- 50,000 a year, for a small servo with a greased gear train, 0–50 °C.
- Datum: underside of the large teeth, on the gear's axis; z up.
- Runs free on a fixed Ø0.8 steel pin. It rests on a fixed boss, Ø1.9, top at z 0.6, which stands on a round block Ø5.8 with its top at z 0.45.
- Driven 4:1 by a 7-tooth pinion: module 0.33, tips Ø3.24, centres 5.8, teeth free from z −0.3 to 1.7; 8.9 N.
- Drives a 31-tooth wheel at 3.875:1: module 0.3, tips Ø9.6, centres 5.8, z 1.75–4.40; 31 N at stall.
- 25° pressure angle in both meshes.
- A fixed face above it at z 4.6 limits its rise.
- 950 rpm, both ways; stalls last moments.

The fixed block below leaves little height for the wheel: 0.8 mm of web fits above it. Teeth of that width would bear 8.9 / (0.8 x 0.33 x 0.3 form factor) = 112 MPa, more than the 110 that moist glass-filled nylon allows. So the rim hangs down round the block. The teeth become 1.45 mm wide and the stress falls to 62 MPa. The recess is Ø6.2 and 0.65 mm deep: 0.2 mm clear of the block all round, and 0.15 mm above it when the gear rests on the boss.

The pinion has 8 teeth, tips at Ø3.08, and covers the driven wheel's full 2.65 mm. At stall it bears 31 / (2.65 x 0.3 x 0.45) = 87 MPa. That is why this gear is PA6-GF30, and it leaves a thin margin for moments only.

Both sets of teeth are injection moulded in one piece, fed on the axis to keep weld lines out of them. The 0.83 mm bore gives 0.03 mm of play. The gear is drawn 0.05 mm above the boss. It ends at z 4.5 there, and can rise by 0.1 mm or sink by 0.05 mm.

The model, in FreeCAD:

```python
"""Second gear. Its rim hangs down round the fixed block below (the hood), which gives the teeth their width"""

import math
import FreeCAD as App
import Part
from FreeCAD import Vector

GEAR_CENTRES = 5.8
TIP_CLEARANCE, ROOT_ROUND = 0.22, 0.42  # in modules; the pinion on this gear has deeper roots, for the broad tips of the wheel it drives


class Teeth:
    def __init__(self, count, shift, tip_radius, clearance=TIP_CLEARANCE):
        self.count, self.shift = count, shift
        self.tip_radius, self.clearance = tip_radius, clearance


class Stage:
    def __init__(self, module, centres, pinion, wheel):
        self.module, self.centres = module, centres
        self.pinion, self.wheel = pinion, wheel


STAGE_2 = Stage(0.33, GEAR_CENTRES, Teeth(7, 0.7, 1.62), Teeth(28, -0.62, 4.81))
STAGE_3 = Stage(0.3, GEAR_CENTRES, Teeth(8, 0.2, 1.54, 0.28), Teeth(31, -0.36, 4.8))
PRESSURE_ANGLE = 25
PINION_THINNING, WHEEL_THINNING = 0.015, 0.045  # the backlash, which leaves the teeth room to swell in damp and heat
SHORT_PIN_D = 0.8
BORE_PLAY = 0.03
LEAD_IN = 0.2
END_PLAY, TOP_PLAY, FLOAT_MARGIN = 0.05, 0.1, 0.1
HOOD_BOSS_Z = 20.2
GEAR_2_FACE, GEAR_2_WEB, GEAR_2_RECESS_D = 1.45, 0.8, 6.2
GEAR_3_FACE = 2.65
GEAR_2_Z = HOOD_BOSS_Z + END_PLAY + GEAR_2_WEB - GEAR_2_FACE
GEAR_3_Z = GEAR_2_Z + GEAR_2_FACE + TOP_PLAY + 2 * END_PLAY + FLOAT_MARGIN
GEAR_2_TOP = GEAR_3_Z + GEAR_3_FACE + TOP_PLAY


def polar(r, degrees):
    """A point at that angle from +y, anticlockwise."""
    return Vector(-r * math.sin(math.radians(degrees)), r * math.cos(math.radians(degrees)), 0)


def involute_teeth(stage, teeth, mate, thinning, phase):
    """The outline of a spur gear with round roots; at phase 0 a tooth points along +y."""
    alpha, step = math.radians(PRESSURE_ANGLE), 360 / teeth.count
    base, tip = stage.module * teeth.count / 2 * math.cos(alpha), teeth.tip_radius
    root = stage.centres - mate.tip_radius - teeth.clearance * stage.module
    foot = root + ROOT_ROUND * stage.module
    start = max(base, foot)
    flank = [start + part * (tip - start) for part in (0, 0.1, 0.3, 0.6, 1)]

    def half(r):
        roll = math.acos(min(base / r, 1))
        return math.degrees((math.pi / 2 + 2 * teeth.shift * math.tan(alpha) - thinning / stage.module) / teeth.count + math.tan(alpha) - alpha - math.tan(roll) + roll)

    outline = []
    for k in range(teeth.count):
        a = phase + k * step
        rise = [polar(r, a - half(r)) for r in flank]
        fall = [polar(r, a + half(r)) for r in reversed(flank)]
        if foot < start:
            outline.append(Part.LineSegment(polar(foot, a - half(start)), rise[0]))
        outline += [Part.Arc(*rise[:3]), Part.Arc(*rise[2:])]
        outline.append(Part.LineSegment(rise[-1], fall[0]))
        outline += [Part.Arc(*fall[:3]), Part.Arc(*fall[2:])]
        if foot < start:
            outline.append(Part.LineSegment(fall[-1], polar(foot, a + half(start))))
        outline.append(Part.Arc(polar(foot, a + half(start)), polar(root, a + step / 2), polar(foot, a + step - half(start))))
    return Part.Face(Part.Wire([curve.toShape() for curve in outline]))


def pinion_teeth(stage, toward=0):
    """A tooth points that way."""
    return involute_teeth(stage, stage.pinion, stage.wheel, PINION_THINNING, toward)


def wheel_teeth(stage, toward=180):
    """A gap faces that way, where the pinion stands."""
    return involute_teeth(stage, stage.wheel, stage.pinion, WHEEL_THINNING, toward + 180 / stage.wheel.count)


def mouth(d, z, depth=LEAD_IN, way=1):
    """The lead-in of a bore that runs up (way 1) or down (-1) from z."""
    return Part.makeCone(d / 2 + depth, d / 2 - depth, 2 * depth, Vector(0, 0, z), Vector(0, 0, way))


def gear_bore(pin_d, bottom, top):
    """The running bore of a compound gear, with a lead-in at each end."""
    bore = Part.makeCylinder((pin_d + BORE_PLAY) / 2, top - bottom, Vector(0, 0, bottom))
    return bore.multiFuse([mouth(pin_d, bottom), mouth(pin_d, top, way=-1)])


seat, top = GEAR_2_FACE - GEAR_2_WEB, GEAR_2_TOP - GEAR_2_Z
gear = wheel_teeth(STAGE_2, 0).extrude(Vector(0, 0, GEAR_2_FACE))
gear = gear.fuse(pinion_teeth(STAGE_3).extrude(Vector(0, 0, top))).removeSplitter()
gear = gear.cut(Part.makeCylinder(GEAR_2_RECESS_D / 2, seat))
gear = gear.cut(gear_bore(SHORT_PIN_D, seat, top))

result = gear
Part.show(result)
```
